This cover shields the front of a robot's knee and the end of the drive that bends it. It is fixed to the shin. Coordinates from the knee axis: y backward, z up, in mm.

- M3 threads in the shin at x = ±28, y = -19, z = -37.
- The shin's own cover ends at z = -45. There it is 74 wide with its front at y = -41, and the two should look like one surface.
- The thigh's fork has cheeks from x = 33 to 43 on each side, rounded to 22 radius about the axis. It swings backward by 110°.
- The drive's rod joins a lug of 14 radius at y = -26, z = 37, and leaves upward.
- With the leg straight, the thigh's cover comes down to z = 28 at the sides and about 72 in front. Inside it is 93 wide, and at its front edge 77 ahead of the axis.
- Loads: knocks only. 100 a year.

The thigh swings backward only, so a shell in front of the joint can stay fixed to the shin and need not be hinged or flexible. It is sintered in PA12, 2.5 mm thick, and painted.

The surface carries on from the shin's cover across a 0.6 mm seam and bulges to about y = -55, well clear of the lug. Its rear edge runs in front of the fork's cheeks and leaves about 5 mm to their 22 mm radius.

The cap reaches up to z = 87, behind the lower edge of the thigh's cover, so the drive's rod is hidden while the leg is straight. As the knee bends, that edge swings over the cap on a radius of 105 mm; the cap's top corner lies at 103, which leaves about 2 mm. It narrows from about z = 61 upward, to 63 mm at the top. Two posts, 10 mm across, lead from the side walls to the shin's threads. The screws go in from the sides and leave the front plain.

CAD program (CadQuery, mm):

```python
"""Knee cap."""

import math
import cadquery as cq

CLEARANCE = 3.4  # M3, ISO 273 medium
HEAD = 5.5  # M3, ISO 4762
HEAD_ROOM = 0.7
WALL = 2.5
SEAM = 0.6
POST_D, POST_FLOOR = 10, 3
SHIN_ROWS = [(-366, 31, -24, 24, 7, 8), (-325, 30, -28, 25, 8, 9), (-270, 24, -27, 25, 8, 10), (-200, 24, -30, 26, 8, 11), (-110, 30, -35, 28, 9, 12),
             (-45, 37, -41, 30, 11, 13), (0, 41, -48, 30, 12, 14), (50, 45, -55, 28, 13, 14), (92, 45, -56, 24, 13, 14)]
SHIN_SEAM = -45
KNEE_CAP_HEM = [(-70, SHIN_SEAM + SEAM), (6, SHIN_SEAM + SEAM), (-20, -26, 20), (-29, 0, 30), (-34, 45), (-44, 87), (-70, 87)]
KNEE_CAP_FACE = [(50, -60), (50, 52), (31, 88)]
CALF_X = 44
CALF_STUD = 16  # centre to collar face
CALF_LUG_HALF = CALF_X - CALF_STUD
KNEE_CAP_SCREW = (-19, -37)  # (y, z), from both sides
POST_REACH = 70


def corner_spans(corners):
    """A point for each sharp corner, and a three-point arc for each filleted one."""
    points, spans = [cq.Vector(*c[:2]) for c in corners], []
    for k, (corner, p) in enumerate(zip(corners, points)):
        size = corner[2] if len(corner) > 2 else 0
        if not size:
            span = [p]
        else:
            back, on = (points[k - 1] - p).normalized(), (points[(k + 1) % len(points)] - p).normalized()
            half = back.getAngle(on) / 2
            reach = size / math.tan(half)
            span = [p + back * reach, p + (back + on).normalized() * (size / math.sin(half) - size), p + on * reach]
        spans.append([(v.x, v.y) for v in span])
    return spans


def outline(plane, corners):
    """A closed wire through corners (u, v) or (u, v, fillet radius)."""
    spans = corner_spans(corners)
    sketch = plane.moveTo(*spans[0][0])
    for k, span in enumerate(spans):
        if k:
            sketch = sketch.lineTo(*span[0])
        if len(span) == 3:
            sketch = sketch.threePointArc(span[1], span[2])
    return sketch.close()


def both_sides(half):
    """The corners of a symmetric outline from those of its right half."""
    return [*half, *((-c[0], *c[1:]) for c in reversed(half) if c[0])]


def bevelled_section(z, half, front, back, across, deep):
    """Flat front, back and sides, with softly rounded bevels between them."""
    reach, slant = 0.3 * math.hypot(across, deep), math.atan2(deep, across)
    face_r, side_r = reach / math.tan(slant / 2), reach / math.tan(math.pi / 4 - slant / 2)
    corners = [(half - across, front, face_r), (half, front + deep, side_r), (half, back - deep, side_r), (half - across, back, face_r)]
    return outline(cq.Workplane("XY", origin=(0, 0, z)), both_sides(corners)).val()


def even(rows, count):
    """Rows at even steps, on curves that pass through the given ones and never overshoot them."""
    steps = [math.hypot(b[0] - a[0], max(abs(v - u) for u, v in zip(a[1:4], b[1:4]))) for a, b in zip(rows, rows[1:])]
    rates = [[(v - u) / h for u, v in zip(a, b)] for a, b, h in zip(rows, rows[1:], steps)]
    slopes = [rates[0], *([2 * p * q / (p + q) if p * q > 0 else 0 for p, q in zip(a, b)] for a, b in zip(rates, rates[1:])), rates[-1]]
    out = []
    for i in range(count):
        s, k = i * sum(steps) / (count - 1), 0
        while k < len(steps) - 1 and s > steps[k]:
            s, k = s - steps[k], k + 1
        t, h = s / steps[k], steps[k]
        out.append([(1 + 2 * t) * (1 - t) ** 2 * a + t * (1 - t) ** 2 * h * p + t * t * (3 - 2 * t) * b + t * t * (t - 1) * h * q
                    for a, b, p, q in zip(rows[k], rows[k + 1], slopes[k], slopes[k + 1])])
    return out


def inset(rows, wall):
    """The same rows, one wall further in."""
    out = []
    for k, row in enumerate(rows):
        a, b = rows[max(k - 1, 0)], rows[min(k + 1, len(rows) - 1)]
        slopes = [sign * (b[i] - a[i]) / (b[0] - a[0]) for i, sign in ((1, 1), (2, -1), (3, 1))]
        shift = wall * slopes[0] / math.hypot(1, slopes[0])
        sizes = [v + sign * (s * shift - wall * math.hypot(1, s)) for v, s, sign in zip(row[1:4], slopes, (1, -1, 1))]
        out.append([row[0] + shift, *sizes, *(bevel - 0.6 * wall for bevel in row[4:])])
    return out


def skin(rows, wall=0.0):
    """A smooth solid through rows. With a wall it is the room inside, which runs past each end."""
    laid = inset(rows, wall)
    if wall:
        laid[0][0], laid[-1][0] = rows[0][0] - 0.5, rows[-1][0] + 0.5
    sections = [bevelled_section(*row) for row in even(laid, 2 * len(rows) - 1)]
    return cq.Workplane(obj=cq.Solid.makeLoft(sections))


cap = (
    skin(SHIN_ROWS)
    .cut(skin(SHIN_ROWS, WALL))
    .intersect(outline(cq.Workplane("YZ"), KNEE_CAP_HEM).extrude(250, both=True))
    .intersect(outline(cq.Workplane("XZ"), both_sides(KNEE_CAP_FACE)).extrude(250, both=True))
)

# Posts from the wall of the cover in to its frame, each sunk for a screw
within = skin(SHIN_ROWS, WALL / 2)
for side in (1, -1):
    lug = cq.Workplane("YZ", origin=(side * CALF_LUG_HALF, *KNEE_CAP_SCREW))
    seat = cq.Workplane("YZ", origin=(side * (CALF_LUG_HALF + POST_FLOOR), *KNEE_CAP_SCREW))
    post = lug.circle(POST_D / 2).extrude(side * POST_REACH).intersect(within)
    shank = lug.circle(CLEARANCE / 2).extrude(side * POST_FLOOR)
    head = seat.circle((HEAD + HEAD_ROOM) / 2).extrude(side * POST_REACH)
    cap = cap.union(post).cut(shank).cut(head)

result = cap
```
